We need a piece that keeps a bearing's outer ring in its aluminium housing, inside a robot's gear case. Centre everything on the bearing's axis and measure up from the housing's floor.

The ring is 100 mm outside, its land starts at 93.3, and it lies flush with the floor. It pushes upward with up to 1.5 kN. A hub of 92 mm turns through the middle. From 11 mm up, a gear 129 across spins over the floor, in a chamber of 133. Six M4 threads wait on a 116 circle, the first on the horizontal.

A reducer's flange, 74 across and 5 thick, lies on the same floor, centred 88.3 below the axis. It shifts by 0.2 mm either way when the gears are set. Grease, up to 60 °C. 800 pieces a year.

Only 11 mm lies between floor and gear, and a 4 mm screw head has to fit in it. A flat plate of 3 mm brings the heads to 7 mm, so laser-cut sheet does the job with no machining.

The bore is 94 mm. That clears the turning hub by 1 mm a side and covers 3 mm of the outer ring's land without touching the inner ring. The outside is 128 mm, inside the chamber. The reducer's flange would overlap the plate, so I cut a bite of 38 mm radius for it, which leaves 0.8 mm at the end of its shift. The ring is only 3.3 mm wide there, but the screws on both sides stay whole.

Each screw holds 250 N of the push. The plate also pries on its rim, 6 mm outside the screws, so a screw can see 250 × 15.5 / 6, about 650 N, which is little for an M4. With a lever of 9.5 mm from ring to screw, the plate sees about 28 MPa on average round the screw circle. The narrow strip at the bite sees more. It takes 250 N over the 58 mm between its two screws, and counts as built in, since the plate runs on past both. That makes 250 × 58 / 24, about 600 Nmm, on a section of 5 mm³: about 120 MPa, a third of the yield of S355. It is tumbled and blackened.

The model, in CadQuery:

```python
"""Bearing retainer."""

import cadquery as cq

CLEAR = {3: 3.4, 4: 4.5, 5: 5.5, 6: 6.6, 8: 9, 10: 11, 12: 13.5, 16: 18}
WAVE_4_FLANGE = 74
ROLL_MODULE, ROLL_WHEEL, ROLL_PINION = 1.5, 84, 34
MESH_SET = 0.16
ROLL_DROP = ROLL_MODULE * (ROLL_WHEEL + ROLL_PINION) / 2 - MESH_SET
RETAINER_D, RETAINER_BORE, RETAINER_PCD = 128, 94, 116
SHEET = 3
RETAINER_SCREWS = 6

thickness = SHEET

flange_room = (
    cq.Workplane("XY")
    .center(0, -ROLL_DROP)
    .circle(WAVE_4_FLANGE / 2 + 1)
    .extrude(thickness)
)

blank = (
    cq.Workplane("XY")
    .circle(RETAINER_D / 2)
    .extrude(thickness)
    .cut(flange_room)
    .edges("|Z")
    .edges("<Y")
    .fillet(2)
)

plate = (
    blank.faces(">Z")
    .workplane(origin=(0, 0, 0))
    .hole(RETAINER_BORE)
    .faces(">Z")
    .workplane(origin=(0, 0, 0))
    .polarArray(RETAINER_PCD / 2, 0, 360, RETAINER_SCREWS)
    .hole(CLEAR[4])
)

result = plate
```
